This panel closes an opening 182 wide and 190 high in the 1.5 mm steel front of a laboratory cabinet and carries its gas controls. All positions are in mm from the opening's centre.

- Flowmeters, up to four, each on two M10 necks: x -67, -33, 1 and 35, at y -75 and 39.
- Gas selectors with 11.5 mm stems: x -71, -41, -11 and 19, y 71. Their 18 mm bodies sit in a block behind and must be kept in by this panel. Gas at 2 bar pushes each one forward with 51 N. The block is held at x -56 and 4.
- Gas outlets with M8 stems: x 44 and 65, y 71.
- Relief valve with an M10 neck: (67, 38).

The wall has 6 mm clearance holes at (±100, ±101). The front is wiped with ethanol. Make 300 a year.

This is a flat part with many holes, so I laser-cut it from 1.5 mm mild steel, tumble it to break the edges, and powder-coat it. It needs no bend.

The outline is 214 x 216 mm with 5 mm corners. It overlaps the opening by 16 mm at the sides and 13 mm above and below, which covers the wall's clearance holes. The sheet stays unpierced there, so that studs can be welded to its back and no screw shows in front.

The selector holes are 12 mm: the 11.5 mm stem turns freely and the 18 mm body can't pass. Each selector pushes 15 mm away from where the block is held. Over a 30 mm wide strip that gives 51 x 15 / (30 x 1.5² / 6) = 68 MPa, well under the yield of mild steel.

M10 necks get 10.4 mm holes and M8 stems 8.4 mm. All four flowmeter positions are cut from the start; unused ones can be capped.

CAD program (CadQuery, mm):

```python
"""Gas panel. The opening's centre is at x 133, y 307; z = 0 is the panel's back."""

import cadquery as cq

SHEET = 1.5
GAS_PANEL, GAS_PANEL_SIZE = (133, 307), (214, 216)
METER_X = (66, 134)
BLANK_X = (100, 168)
METER_Z = 289
METER_PORT = 57
SELECTOR_X, SELECTOR_Z, OUTLET_X = (62, 92, 122, 152), 378, (177, 198)
RELIEF = (200, 345)

panel = (
    cq.Workplane("XY")
    .center(*GAS_PANEL)
    .rect(*GAS_PANEL_SIZE)
    .extrude(SHEET)
    .edges("|Z")
    .fillet(5)
)

panel = (
    panel.faces(">Z")
    .workplane(origin=(0, 0, 0))
    .pushPoints([(x, SELECTOR_Z) for x in SELECTOR_X])
    .hole(12)
    .pushPoints([(x, SELECTOR_Z) for x in OUTLET_X])
    .hole(8.4)
    .pushPoints([RELIEF] + [(x, METER_Z + s * METER_PORT) for x in METER_X + BLANK_X for s in (-1, 1)])
    .hole(10.4)
)

result = panel
```
